The upper shell of a pluggable optical module, 200,000 a year, enters a switch's cage as a body 13.55 x 8.55 mm and 47.5 long (x from the centre, y rearward from the cage stop, z up from the underside). It guides two LC plugs on axes at x ±3.125, z 4.55, in ports 4.69 square with catches at y -4.5, and seats a lens barrel behind each, flange 3.8 across at y 5.1 to 5.7. A lid closes it from below at z 1.75 and passes on a 90 N pull; inside lie a board with its top at z 3.25, and a 4 mm square chip at y 22.6 whose 0.6 W leaves through a soft pad between z 4.15 and 5.3, while outside a 0.7 wire handle turns at y -7.6, z 0.6, with 12.5 between its legs, and a 0.12 spring band wraps the body from y 4.1 to 8.9, with fingers that reach forward to y 0.3. A separate retainer, 10.8 wide and from y 0.3 to 6.5, comes up from below, closes the ports' floors and carries the lower half of the barrels' seats. Under the nose the handle's crank pushes a slider, 5.9 wide, 2.86 rearward against a coil spring, 2.1 across on z 0.1, which ends on this shell at y -0.65.

Ports, seats and heat path in one shielding piece call for metal cast to shape: hot-chamber zinc, plated with copper and matt nickel.

The handle's legs leave 12.5, so the nose's core is 12.2 wide, with 0.6 of wall outside each port. The bays taper only 0.25 degrees and have their 4.69 half-way in; more draft would loosen the plugs. The outer prongs swell so that each leg must spring 0.1 to pass, which clicks the handle shut.

The hollow is open below, drafted 1.5 degrees, under a roof 1.05 thick, or 0.8 below a shallow recess on top. A pedestal, 4.8 square at its root and 4.57 at its face, comes down to z 5.3 over the chip. Two bosses at y 18 take M1.4 thread-forming screws in cored 1.25 holes and also locate the board; two more holes lie in the nose. Small crush points overlap the board's top by 0.03 and pinch it. The body is necked for the band, with ribs that stop its fingers from being crushed flat.

The part in FreeCAD (millimetres):

```python
"""Housing."""

import FreeCAD as App
import Part
from FreeCAD import Vector
from math import cos, radians, sin, sqrt, tan

WIDTH, HEIGHT, LENGTH = 13.55, 8.55, 47.5
OPEN_Y = 37.1  # the underside is open from here to the rear
EDGE_R = 0.2
TAIL_TOP_Y, TAIL_TOP_Z, TAIL_W = 44.7, 8.15, 13.35
TAIL_LOW_Y, TAIL_LOW_Z, TAIL_R = 43.7, 1.1, 2
SKIRT_GAP, SHOULDER_Z = 12.25, 5.25  # 11.9 clear for the host's connector; the rear shoulder (INF-8074), 2 above the card
LABEL_W = 9.9
LABEL_L = 31
LABEL_Y = 25.1
LABEL_R = 0.4
RECESS_DEEP, RECESS_GAP = 0.25, 0.1
PANEL_Y, PANEL_TOP, PANEL_R, PANEL_DEEP = (9.6, 34.6), 7.4, 0.5, 0.1
SEAM_Z, FOOT_TOP, KEY_Z = 1.75, 0.15, -0.55
CRADLE_Y, CRADLE_Z, KEY_Y = (-7.4, -7.15, -6.85), 0.4, (-6, -1.5)
HOOK_Y = 36.2
HOOK_Z = (0.6, 1.05)
NOSE_W, NOSE_L, NOSE_TOP, NOSE_DROP = 13.9, 9, 9.5, 1.7
CORE_W = 12.2  # between the legs of the bail
CHEEK_Y, CHEEK_STEP_Z, CHEEK_KNEE_Z, CHEEK_TOP_Y = -6.85, 6.1, 7.2, -5.35
PRONG_Z, PRONG_CHAMFER, NOTCH_Y, RAMP_R = (3.45, 7.7), 0.3, -6.85, 2.5
ARROW_W, ARROW_L, ARROW_Y, ARROW_DEEP = 1.5, 1.3, -1, 0.1
PORT_PITCH, PORT, AXIS_Z = 6.25, 4.69, 4.55
PORT_X = (-PORT_PITCH / 2, PORT_PITCH / 2)  # transmit, receive
CATCH_Y, CATCH_GAP, LUG_Y, LUG_Z, LUG_LEAD = -4.5, 2.75, -6.6, 8.9, (0.55, 0.3)
LATCH_W, LATCH_TOP, EAR_W, EAR_Z, WINDOW_Y = 3.5, 8.5, 4.6, 7.65, -2
BAY_END, FLOOR_END, LATCH_Z = 4.3, 0.2, (7.9, 7.75)  # the latch's slot runs on under the collar, 1 over the port
BAY_DRAFT = 0.25  # the bays taper, so that the die's slide draws
MOUTH = PORT + (BAY_END + NOSE_L) * tan(radians(BAY_DRAFT))  # the port has its size half-way in
FLOOR_Z = AXIS_Z - MOUTH / 2
SNOUT_D = 2.9
FLANGE_D, FLANGE_Y, SEAT_PLAY, BARREL_PLAY, SEAT_LEAD = 3.8, (5.1, 5.7), 0.1, 0.05, (0.15, 0.4)
BULKHEAD_END = 6.5
RETAINER_W = 10.8
RETAINER_Z = (1.35, 2.2)
SEAT_Z = 2.35
SEAT_W, BED_Z = RETAINER_W + 2 * SEAT_PLAY, RETAINER_Z[0] - SEAT_PLAY
PEG_Y = 2.3
PEG_D = 1.3
INNER_W, ROOF_Z, INNER_R, DRAFT = 12, 7.5, 0.5, 1.5
RAIL_GAP = 10.3
WALL, RELIEF = 0.8, 0.3
RIB_Y, RIB_R, CRUSH_X, CRUSH_R, CRUSH = (13.8, 27), 0.7, 5.55, (0.1, 0.2), 0.03
BOSS_X, BOSS_Y, BOSS_D, BOSS_LEAD = 4.45, 18, 2.8, 0.25
FOOT_RIB_X = 3.8  # leaves the housing 0.8 of wall beside the thread of each cover screw
SCREW_X, SCREW_Y, SCREW_L, BODY_SCREW_L = 5.4, -4.6, 2.5, 4
HEAD_H = 0.5
BODY_SINK = 0.6
PILOT_D = 1.25
PILOT_SPARE = 0.5
SCREWS = [(way * SCREW_X, SCREW_Y, HEAD_H - NOSE_DROP) for way in (-1, 1)]
BODY_SCREWS = [(way * BOSS_X, BOSS_Y, BODY_SINK) for way in (-1, 1)]
BOARD_Z = 2.25
BOARD_T = 1
BOARD_PLAY = 0.1
BOARD_TOP = BOARD_Z + BOARD_T
CHIP_H = 0.9
CHIP_Y = 22.6
PAD_T = 1.5
PAD_SQUEEZE = 0.35
PEDESTAL, PEDESTAL_Z = 4.8, BOARD_TOP + CHIP_H + PAD_T - PAD_SQUEEZE
STRIP, COLLAR_END = 0.12, 8.9  # the strip's gauge gives the fingers the force that SFF-8432 asks
BEND_R = 4 * STRIP
FLAT_RISE = 0.45
SIDE_RISE = 0.5
UNDERCUT_Y, TOP_UNDERCUT_Y, TOP_UNDERCUT, LOW_UNDERCUT, SIDE_UNDERCUT = 3.45, 1.2, 0.08, 0.2, 0.4  # room for the tips when the cage presses the fingers in
STOP_Y, FLAT_STOP_Y, SIDE_STOP_Y, TRAVEL = 2.3, 3.3, 3, 0.4  # the plated ribs stop the fingers near 13.8 x 8.7, the largest SFP body
NECK_RELIEF = 0.12  # room under the band's corners, so that the plated neck doesn't prise it open
LOW_PITCH = 1.8
LOW_FINGER_W = 1.5
LOW_X = 4.5
FLANGE_X = LOW_X - (LOW_PITCH + LOW_FINGER_W) / 2
TAB_X = 4.45
TAB_W = 1.4
TAB_Y = (5.15, 6.3)
TAB_SLIT = 0.15
POCKET_DEEP = 0.45
WIRE = 0.7
AXLE_Y, AXLE_Z, AXLE_PLAY, FLARE_D, FLARE_L = -7.6, 0.6, 0.2, 1.2, 0.45
BAIL_W = 13.2
CRANK_R = 1.9
CRANK_LEAN = 25
SWING = 94
SWELL_R, DETENT = 1.5, 0.1  # each leg springs out so far over the swell of its prong
CAM_ANGLE = 15
CHANNEL_W = 6.2
CHANNEL_Z = (-1.05, 1.35)
SLIDE_PLAY = 0.1
BLOCK_Y = (-7.15, -6.35)
RAMP_W = 5
ANCHOR_W = 1.7
ANCHOR_Y = -0.65
ANCHOR_LEAD = 0.2
SPRING_Z = 0.1
SPRING_ROOM = 2.3

AXES = {"X": Vector(1, 0, 0), "Y": Vector(0, 1, 0), "Z": Vector(0, 0, 1)}


def cam_y(swing, z):
    """Where the slider's cam face lies at height z, with the bail swung down so far."""
    crank, cam = radians(swing - CRANK_LEAN), radians(CAM_ANGLE)
    return AXLE_Y + CRANK_R * sin(crank) + WIRE / 2 / cos(cam) + (AXLE_Z - CRANK_R * cos(crank) - z) * tan(cam)


STROKE = cam_y(SWING, 0) - cam_y(0, 0)


def side(points, half, plane="YZ", origin=(0, 0, 0)):
    """A closed outline on a plane, extruded so far to both sides."""
    right, up = AXES[plane[0]], AXES[plane[1]]
    normal = right.cross(up)
    start = Vector(*origin) - normal * half
    corners = [start + right * u + up * v for u, v in points]
    return Part.Face(Part.makePolygon(corners + corners[:1])).extrude(normal * (2 * half))


def block(width, y, z, x=0):
    """A box between two y and two z."""
    return Part.makeBox(width, y[1] - y[0], z[1] - z[0], Vector(x - width / 2, y[0], z[0]))


def edges_along(shape, axis):
    """The edges of a shape that run along an axis."""
    return [e for e in shape.Edges if abs(e.tangentAt(e.FirstParameter).dot(AXES[axis])) > 0.9999]


def edge_near(shape, point):
    """The edge of a shape whose middle is nearest to a point."""
    return min(shape.Edges, key=lambda e: (e.CenterOfMass - point).Length)


def below_seam():
    """The cover's side of the seam, seen from the side."""
    front, low = -NOSE_L - 1, -NOSE_DROP - 1
    return side([(front, low), (HOOK_Y, low), (HOOK_Y, HOOK_Z[0]), (OPEN_Y, HOOK_Z[1]),
                 (OPEN_Y, SEAM_Z), (KEY_Y[1] + SEAM_Z - KEY_Z, SEAM_Z), (KEY_Y[1], KEY_Z), (KEY_Y[0], KEY_Z),
                 (CRADLE_Y[2], CRADLE_Z), (CRADLE_Y[1], CRADLE_Z), (CRADLE_Y[0], FOOT_TOP), (front, FOOT_TOP)], NOSE_W)


def body():
    """The part of both castings that goes into the cage, necked for the collar."""
    tail = side([(COLLAR_END, 0), (TAIL_LOW_Y, 0), (LENGTH, TAIL_LOW_Z), (LENGTH, TAIL_TOP_Z),
                 (TAIL_TOP_Y, HEIGHT), (COLLAR_END, HEIGHT)], WIDTH / 2)
    tail = tail.makeFillet(TAIL_R, [edge_near(tail, Vector(0, LENGTH, TAIL_LOW_Z))])
    half = [(WIDTH / 2, 0), (WIDTH / 2, TAIL_TOP_Y), (TAIL_W / 2, LENGTH)]
    tail = tail.common(side(half + [(-x, y) for x, y in half[::-1]], 2 * HEIGHT, "XY")).removeSplitter()
    rim = [e for e in tail.Edges
           if abs(e.CenterOfMass.x) > TAIL_W / 2 - EDGE_R and e.CenterOfMass.y > COLLAR_END + 1
           and abs(e.CenterOfMass.y - TAIL_TOP_Y) > EDGE_R]
    rear = edge_near(tail, Vector(0, LENGTH, TAIL_TOP_Z))
    part = tail.makeFillet(EDGE_R, rim + [rear])
    for start, end, top in ((0, TOP_UNDERCUT_Y, TOP_UNDERCUT), (TOP_UNDERCUT_Y, UNDERCUT_Y, 0)):
        neck = block(WIDTH - 2 * (STRIP + SIDE_UNDERCUT), (start, end), (STRIP + LOW_UNDERCUT, HEIGHT - STRIP - top))
        part = part.fuse(neck.makeFillet(BEND_R, edges_along(neck, "Y")))
    # The band bears on the neck's top, low on its sides, and with the tips of its flanges
    wide = WIDTH / 2 - STRIP
    half = [(FLANGE_X, STRIP), (wide, STRIP + NECK_RELIEF), (wide, SEAM_Z), (wide - NECK_RELIEF, HEIGHT - STRIP)]
    band = side(half + [(-x, z) for x, z in half[::-1]], (COLLAR_END - UNDERCUT_Y) / 2,
                "XZ", (0, (COLLAR_END + UNDERCUT_Y) / 2, 0))
    bends = [e for e in edges_along(band, "Y")
             if abs(e.CenterOfMass.x) > FLANGE_X + 1 and abs(e.CenterOfMass.z - SEAM_Z) > EDGE_R]
    part = part.fuse(band.makeFillet(BEND_R, bends))
    # A rib under each row of fingers
    for plane, size, length, rise, edge in (("YZ", HEIGHT, WIDTH, FLAT_RISE, FLAT_STOP_Y), ("YX", WIDTH, HEIGHT, SIDE_RISE, SIDE_STOP_Y)):
        neck = size / 2 - STRIP
        half = [(STOP_Y, neck + rise - TRAVEL), (edge, neck + rise - TRAVEL), (UNDERCUT_Y, neck)]
        part = part.fuse(side(half + [(y, -u) for y, u in half[::-1]], length / 2 - 1, plane, (0, 0, HEIGHT / 2)))
    return part


def bay():
    """The room for one LC plug, its latch and the latch's ears, drafted toward the mouth."""
    def lean(y):
        return (y + NOSE_L) * tan(radians(BAY_DRAFT))

    front, sky, run, rise = -NOSE_L, NOSE_TOP + 1, *LUG_LEAD
    port = [(front, FLOOR_Z), (BAY_END, FLOOR_Z + lean(BAY_END)), (BAY_END, FLOOR_Z + MOUTH - lean(BAY_END)), (front, FLOOR_Z + MOUTH)]
    latch = [(front, AXIS_Z), (BAY_END, AXIS_Z), (BAY_END, LATCH_Z[1]), (0, LATCH_Z[0]), (WINDOW_Y, LATCH_TOP), (front, LATCH_TOP)]
    ears = [(front, EAR_Z), (WINDOW_Y, EAR_Z + lean(WINDOW_Y)), (WINDOW_Y, sky), (CATCH_Y, sky), (CATCH_Y, LUG_Z), (LUG_Y + run, LUG_Z),
            (LUG_Y - run, LUG_Z + 2 * rise), (front, LUG_Z + 2 * rise)]
    part = block(CATCH_GAP, (front, CATCH_Y), (LATCH_TOP, sky))
    for width, outline in ((MOUTH, port), (LATCH_W, latch), (EAR_W, ears)):
        wide, narrow = width / 2, width / 2 - lean(BAY_END)
        plan = side([(-wide, front), (wide, front), (narrow, BAY_END), (-narrow, BAY_END)], sky, "XY")
        part = part.fuse(side(outline, width / 2).common(plan))
    return part


def barrel_seat():
    """The room for a barrel's snout and flange, about the barrel's axis; the flange's groove has a lead-in."""
    front, rear, (lead, deep) = FLANGE_Y[0] - SEAT_PLAY, FLANGE_Y[1], SEAT_LEAD
    part = side([(front - lead, 0), (front, -deep), (rear, -deep), (rear + lead, 0), (rear, deep), (front, deep)],
                (FLANGE_D + 2 * SEAT_PLAY) / 2)
    for diameter, start, end in ((SNOUT_D + BARREL_PLAY, BAY_END - 1, BULKHEAD_END + 1), (FLANGE_D + SEAT_PLAY, front, rear)):
        part = part.fuse(Part.makeCylinder(diameter / 2, end - start, Vector(0, start, 0), AXES["Y"]))
    return part


def core(half):
    """The nose between the bail's legs, with its prongs, extruded so far to both sides."""
    top, tip = Vector(-half, LUG_Y, NOSE_TOP), Vector(-half, -NOSE_L, PRONG_Z[1])
    centre = tip + Vector(0, 0, RAMP_R)
    middle = centre + (top + tip - centre * 2).normalize() * RAMP_R
    ramp = Part.Arc(top, middle, tip).toShape()
    outline = [
        (-NOSE_L, PRONG_Z[0] + PRONG_CHAMFER),
        (-NOSE_L + PRONG_CHAMFER, PRONG_Z[0]),
        (NOTCH_Y, PRONG_Z[0]),
        (NOTCH_Y, FLOOR_Z + (NOTCH_Y + NOSE_L) * tan(radians(BAY_DRAFT))),
        (-NOSE_L, FLOOR_Z),
        (-NOSE_L, -NOSE_DROP),
        (0, -NOSE_DROP),
        (0, NOSE_TOP),
    ]
    rest = Part.makePolygon([tip] + [Vector(-half, y, z) for y, z in outline] + [top])
    return Part.Face(Part.Wire([ramp] + rest.Edges)).extrude(Vector(2 * half, 0, 0))


# Nose: two cheeks behind the bail's legs, and the core with its prongs between them
stop_y = AXLE_Y + WIRE / 2
part = side([(CHEEK_Y, -NOSE_DROP), (0, -NOSE_DROP), (0, NOSE_TOP), (CHEEK_TOP_Y, NOSE_TOP), (stop_y, CHEEK_KNEE_Z),
             (stop_y, CHEEK_STEP_Z), (CHEEK_Y, CHEEK_STEP_Z)], NOSE_W / 2)
part = part.makeFillet(EDGE_R, [e for e in part.Edges if abs(e.CenterOfMass.x) > NOSE_W / 2 - EDGE_R
                                and e.CenterOfMass.z > 0 and e.CenterOfMass.y < -1])
part = part.fuse(core(CORE_W / 2))
# The outer prongs swell in front of the bail's legs, and click it shut
reach = SWELL_R + WIRE / 2
swell_y = AXLE_Y - sqrt(reach**2 - (reach - DETENT)**2)
swell = Part.makeCylinder(SWELL_R, NOSE_TOP, Vector(-(BAIL_W / 2 - reach + DETENT), swell_y, PRONG_Z[0]))
for turn in (0, 180):
    part = part.fuse(swell.rotated(Vector(0, swell_y, 0), AXES["Z"], turn).common(core(NOSE_W)))
part = part.fuse(body()).cut(below_seam())

# LC bays with their catches, windows and direction arrows
for x, way in zip(PORT_X, (-1, 1)):
    part = part.cut(bay().translated(Vector(x, 0, 0)))
    base = ARROW_Y - way * ARROW_L / 2
    part = part.cut(side([(x - ARROW_W / 2, base), (x + ARROW_W / 2, base), (x, base + way * ARROW_L)],
                         ARROW_DEEP, "XY", (0, 0, NOSE_TOP)))

# Label recess, side panels, pockets for the collar's tabs
label_half = LABEL_L / 2 + RECESS_GAP
recess = block(LABEL_W + 2 * RECESS_GAP, (LABEL_Y - label_half, LABEL_Y + label_half), (HEIGHT - RECESS_DEEP, HEIGHT))
part = part.cut(recess.makeFillet(LABEL_R + RECESS_GAP, edges_along(recess, "Z")))
for way in (-1, 1):
    panel = block(2 * PANEL_DEEP, PANEL_Y, (0, PANEL_TOP), way * WIDTH / 2)
    corners = [e for e in edges_along(panel, "X") if e.CenterOfMass.z > PANEL_TOP - PANEL_R]
    part = part.cut(panel.makeFillet(PANEL_R, corners))
    part = part.cut(block(TAB_W + 2 * TAB_SLIT, (TAB_Y[0], TAB_Y[1] + TAB_SLIT), (HEIGHT - STRIP - POCKET_DEEP, HEIGHT), way * TAB_X))

# The hollow leaves a rear wall, the rear shoulder, a pedestal over the chip, ribs that keep the board down, and two bosses
foot, slope = BOARD_TOP + BOARD_PLAY, tan(radians(DRAFT))
rooms = []
for width, start in ((INNER_W, BULKHEAD_END - AXIS_Z * slope), (SKIRT_GAP, HOOK_Y + WALL / 2)):
    lean = ROOF_Z * slope
    room = side([(start, 0), (start + LENGTH, 0), (start + LENGTH, ROOF_Z), (start + lean, ROOF_Z)], width)
    section = [(-width / 2, 0), (width / 2, 0), (width / 2 - lean, ROOF_Z), (lean - width / 2, ROOF_Z)]
    rooms.append(room.common(side(section, LENGTH / 2, "XZ", (0, start + LENGTH / 2, 0))))
front_room, rear_room = rooms
hollow = front_room.fuse(rear_room).removeSplitter()
for y, z in ((HOOK_Y, foot), (LENGTH - WALL, SHOULDER_Z)):
    lean = (ROOF_Z - z) * slope
    hollow = hollow.cut(side([(y, z), (y + WALL, z), (y + WALL + lean, ROOF_Z), (y - lean, ROOF_Z)], WIDTH))
wide, corner = PEDESTAL / 2, PEDESTAL / 2 - INNER_R
lean = (ROOF_Z - PEDESTAL_Z) * tan(radians(2 * DRAFT))
slab = side([(lean - wide, PEDESTAL_Z), (wide - lean, PEDESTAL_Z), (wide, ROOF_Z), (-wide, ROOF_Z)], corner)
quarter = Part.makeCone(INNER_R - lean, INNER_R, ROOF_Z - PEDESTAL_Z, Vector(corner, corner, PEDESTAL_Z), AXES["Z"], 90)
pedestal = slab.multiFuse([slab.rotated(Vector(), AXES["Z"], 90)]
                          + [quarter.rotated(Vector(), AXES["Z"], turn) for turn in (0, 90, 180, 270)])
hollow = hollow.cut(pedestal.removeSplitter().translated(Vector(0, CHIP_Y, 0))).removeSplitter()
hollow = hollow.makeFillet(INNER_R, [e for e in hollow.Edges
                                     if e.CenterOfMass.z > ROOF_Z - 0.001 and e.CenterOfMass.y < LENGTH])
for y in RIB_Y:
    rib = Part.makeCone(RIB_R, RIB_R + ROOF_Z * slope, ROOF_Z, Vector(INNER_W / 2, y, foot))
    for turn in (0, 180):
        hollow = hollow.cut(rib.rotated(Vector(0, y, 0), AXES["Z"], turn))
# The two screw bosses run out to the side walls and key the board
half = [(BOSS_D / 2 - BOSS_LEAD, SEAM_Z), (BOSS_D / 2 + BOSS_LEAD * slope, SEAM_Z + BOSS_LEAD),
        (BOSS_D / 2 + ROOF_Z * slope, SEAM_Z + ROOF_Z)]
for way in (-1, 1):
    post = side(half + [(-y, z) for y, z in half[::-1]], 1, "YZ", (way * (BOSS_X + 1), BOSS_Y, 0))
    centre = Vector(way * BOSS_X, BOSS_Y, 0)
    outline = [centre + Vector(0, way * y, z) for y, z in [(0, SEAM_Z)] + half + [(0, SEAM_Z + ROOF_Z)]]
    end = Part.Face(Part.makePolygon(outline + outline[:1])).revolve(centre, AXES["Z"], 180)
    hollow = hollow.cut(post.fuse(end))
part = part.cut(hollow)
part = part.cut(block(RAIL_GAP, (HOOK_Y - 1, OPEN_Y + 1), (BOARD_Z, BOARD_TOP + RELIEF)))
# Crush points pinch the board's edges onto the cover's rails
for way in (-1, 1):
    for y in (*RIB_Y, HOOK_Y + WALL / 2):
        part = part.fuse(Part.makeCone(*CRUSH_R, BOARD_PLAY + CRUSH, Vector(way * CRUSH_X, y, BOARD_TOP - CRUSH)))

# The opening for the cover's gussets and the retainer, the retainer's peg, and the upper half of the barrels' seats
part = part.cut(block(SEAT_W, (KEY_Y[1] - SEAT_PLAY, FLOOR_END), (KEY_Z, BED_Z + SEAT_PLAY)))
part = part.cut(block(SEAT_W, (FLOOR_END, BAY_END), (0, SEAT_Z)))
part = part.cut(block(SEAT_W, (BAY_END, BULKHEAD_END + 1), (0, AXIS_Z)))
peg_l = SEAT_Z - RETAINER_Z[0]
peg = Part.makeCone(PEG_D / 2, PEG_D / 2 + peg_l * slope, peg_l, Vector(0, PEG_Y, RETAINER_Z[0] + SEAT_PLAY))
part = part.fuse(peg)
for x in PORT_X:
    part = part.cut(barrel_seat().translated(Vector(x, 0, AXIS_Z)))

# Under the nose: room for the slider and the feet's ribs, the slider's stop, the spring's groove and anchor, the axle's groove
part = part.cut(block(CHANNEL_W, (-NOSE_L, FLOOR_END), (KEY_Z, CHANNEL_Z[1])))
part = part.cut(block(2 * (FOOT_RIB_X + SEAT_PLAY), (AXLE_Y, FLOOR_END), (KEY_Z, CHANNEL_Z[1])))
part = part.fuse(block(RAMP_W, (BLOCK_Y[1] + STROKE + RELIEF, 0), (0, CHANNEL_Z[1])))
part = part.cut(block(SPRING_ROOM, (BLOCK_Y[1], ANCHOR_Y), (0, SPRING_Z + SPRING_ROOM / 2)))
low = CHANNEL_Z[0] + SLIDE_PLAY
part = part.fuse(side([(ANCHOR_Y, 0), (ANCHOR_Y, low + ANCHOR_LEAD), (ANCHOR_Y + ANCHOR_LEAD, low), (0, low), (0, 0)], ANCHOR_W / 2))
for diameter, x, half in ((WIRE + AXLE_PLAY, 0, CORE_W / 2), (FLARE_D, -CORE_W / 2, FLARE_L), (FLARE_D, CORE_W / 2, FLARE_L)):
    centre, r = Vector(x - half, AXLE_Y, AXLE_Z), diameter / 2
    front, rear = centre - Vector(0, r, 0), centre + Vector(0, r, 0)
    arch = Part.Arc(front, centre + Vector(0, 0, r), rear).toShape()
    legs = Part.makePolygon([rear, rear - Vector(0, 0, 2), front - Vector(0, 0, 2), front])
    groove = Part.Face(Part.Wire([arch] + legs.Edges)).extrude(Vector(2 * half, 0, 0))
    part = part.cut(groove)

# The screws' cored holes
for seats, length in ((SCREWS, SCREW_L), (BODY_SCREWS, BODY_SCREW_L)):
    for seat in seats:
        part = part.cut(Part.makeCylinder(PILOT_D / 2, length + PILOT_SPARE, Vector(*seat)))

result = part.removeSplitter()
Part.show(result)
```
